To zero a robot's elbow, a fitter screws a gauge onto a small cartridge, whose feeler finds a notch in the next link. Something has to hold that cartridge beside the elbow's reducer.

Positions are from the joint's axis, with X along the radius to the notch:
- The reducer's flange is 280 mm across. Two of its M10 case screws, at X 126.5 and Y ±25.2, may be lengthened to hold the part.
- The reducer's turning output lies within radius 105 mm.
- The cartridge stands at X 222, Y 0, parallel to the axis. It has an M10 x 1 thread, 7 mm long, and a hexagon collar, 21 mm across flats.
- The collar's seat must be level with the flange's outer face, and the feeler points away from the reducer.
- The cartridge must come back to the same place at every zeroing.
- Only hand forces act. 1,000 a year.

Seat and flange face are level, so a flat plate does the job without a bend. I laser-cut it from 5 mm S235, then drill, tap and powder coat it. Masks keep the coat off the thread, the collar's seat, the strip that lies on the flange and the rings under the screws' heads. There it would clog the thread, and creep until the screws lose their tension.

The plate is 69 mm wide under the two case screws and tapers to 20 mm at its tip, past the cartridge. It keeps about 27 mm of width at the thread, so the collar has a full seat. The inner edge at X 116.5 stays more than 11 mm clear of the turning output.

At 5 mm thick, the plate gives the M10 x 1 thread five turns, enough for a cartridge tightened by hand tools.

The screw holes are 10.2 mm instead of the usual 11. That leaves 0.1 mm to each side at the screws. But they are only 50.3 mm apart and the cartridge stands 95.5 mm further out, so there the plate can still shift by 0.4 mm, which is 0.1° of the elbow. If the screws are ever loosened, the elbow's zero must be set anew from a measured pose of the arm. In normal use the plate stays on the reducer and only the gauge comes off, so the zero repeats.

The model, in CadQuery:

```python
"""Elbow gauge plate."""

import math
import cadquery as cq


def polar(r, angle):
    return r * math.cos(math.radians(angle)), r * math.sin(math.radians(angle))


CASE_CIRCLE = 258
CASE_COUNT = 16
CASE_M = 10
GAUGE_M = 10
GAUGE_PLATE_T = 5
A3_GAUGE_R = 222


def gauge_plate(r):
    """It lies under two screws of a main reducer's case, and carries a cartridge at the radius r."""
    x, y = polar(CASE_CIRCLE / 2, 180 / CASE_COUNT)
    half = [(x - 10, y + 9.5), (x + 12, y + 9.5), (r + 13, 10)]
    return (
        cq.Workplane("XY")
        .polyline([*((u, -v) for u, v in half), *half[::-1]])
        .close()
        .extrude(GAUGE_PLATE_T)
        .edges("|Z and (not (<X or >X))").fillet(6)
        .edges("|Z and <X").fillet(4)
        .edges("|Z and >X").fillet(8)
        .faces(">Z").workplane(origin=(0, 0, 0))
        .pushPoints([(x, y), (x, -y)])
        .hole(CASE_M + 0.2)
        .faces(">Z").workplane(origin=(0, 0, 0))
        .pushPoints([(r, 0)])
        .hole(GAUGE_M)
    )


result = gauge_plate(A3_GAUGE_R)
```
